This panel closes a subwoofer cabinet from above and, turned over about its front-to-rear axis, from below: 600 a year. Datum: its middle, x across, y rearward.

The uprights below it fill an outline of 975 x 604, its corners rounded to 10. They carry pins 6 across, standing 12 proud, at (0, 234), (±51.5, -199.5), (±115, -256), (±415, -256), (±260, 293) and (±478.5, ±255). Clamps close the uprights sideways, so every pin but the first may land up to 1.4 nearer the middle or 0.3 further out.

The pins also pass on the thrust of two drivers, 500 N each, fore and aft. Stacked speakers load the panel with 1,000 N, spread evenly; its longest free span is 531, front to rear, and it may sag 1 mm. Nothing may show outside. Hands, van floors and spilled drinks touch it.

The pins must locate the panel without holding the uprights apart. So only the pin at (0, 234) gets a round hole. The other 12 get slots 6 wide and 9 long across the width, with 2.5 of float toward the middle and 0.5 outward. Fore and aft they fit closely and take the drivers' thrust.

The panel is birch plywood, 18 thick, 975 x 604. A strip over the 531 span sags 5 x 0.0017 x 531⁴/(384 x 7,000 x 486) = 0.5 mm. Holes and slots are 13 deep, which gives glue 1 mm of room and leaves 5 of wood outside, but only 3.3 where the rounded edge passes the slots at the sides, and 3.6 where it passes the two at the back. Their mouths have a 1 mm chamfer, so that 13 pins find their way in together.

A router cuts slots and outline from the inner face. The panel is then turned over, and its outer edges and corners are rounded to 10 for hands and knocks. The pattern is the same left and right, so one shape serves above and below.

The model, in CadQuery:

```python
"""Top and bottom. The outer face looks along +z."""

import cadquery as cq

PLY = 18  # as gauged for each batch (17.1 to 18.1): panels, slots and programs follow, the outside and the vent's width stay
WIDTH = 975
DEPTH = 604
EDGE_R = 10  # the inner face's outline is drawn square, and is eased by sanding
INNER_W = WIDTH - 2 * PLY
VENT_W, VENT_L = 85, 195
VENT_SETBACK = 5
BAFFLE_W = (INNER_W - VENT_W) / 2 - PLY
BAFFLE_SETBACK = 37
RIB_DEPTH = 100
SIDE_X = (WIDTH - PLY) / 2
BAFFLE_X, BAFFLE_Y = (INNER_W - BAFFLE_W) / 2, -DEPTH / 2 + BAFFLE_SETBACK + PLY / 2
VENT_X, VENT_Y = (VENT_W + PLY) / 2, -DEPTH / 2 + VENT_SETBACK + VENT_L / 2
BACK_Y = (DEPTH - PLY) / 2
RIB_Y = DEPTH / 2 - PLY - RIB_DEPTH / 2
DOWEL_D = 6
DOWEL_IN_FACE = 12
GLUE_ROOM = 1
FACE_HOLE_DEPTH = DOWEL_IN_FACE + GLUE_ROOM
FLOAT_IN, FLOAT_OUT = 2.5, 0.5  # toward the middle and away from it
DOWEL_FLOAT = FLOAT_IN + FLOAT_OUT
LEAD_IN = 1
ALONG_SIDE = (-255, 255)
ALONG_BACK = (-260, 260)
ALONG_BAFFLE = (-150, 150)

TOP_FACE = [(0, RIB_Y)]
TOP_SLOTS = [(s * (x - (FLOAT_IN - FLOAT_OUT) / 2), y) for s in (-1, 1) for x, y in
             [(SIDE_X, y) for y in ALONG_SIDE] + [(BAFFLE_X + x, BAFFLE_Y) for x in ALONG_BAFFLE]
             + [(VENT_X, VENT_Y), (max(ALONG_BACK), BACK_Y)]]

panel = cq.Workplane("XY").box(WIDTH, DEPTH, PLY).edges("|Z or >Z").fillet(EDGE_R)

lower_face = cq.Workplane("XY", origin=(0, 0, -PLY / 2))
holes = lower_face.pushPoints(TOP_FACE).circle(DOWEL_D / 2).extrude(FACE_HOLE_DEPTH)
slots = lower_face.pushPoints(TOP_SLOTS).slot2D(DOWEL_FLOAT + DOWEL_D, DOWEL_D).extrude(FACE_HOLE_DEPTH)
panel = panel.cut(holes).cut(slots)

mouths = [edge for wire in panel.faces("<Z").val().innerWires() for edge in wire.Edges()]
panel = panel.newObject(mouths).chamfer(LEAD_IN)

result = panel
```
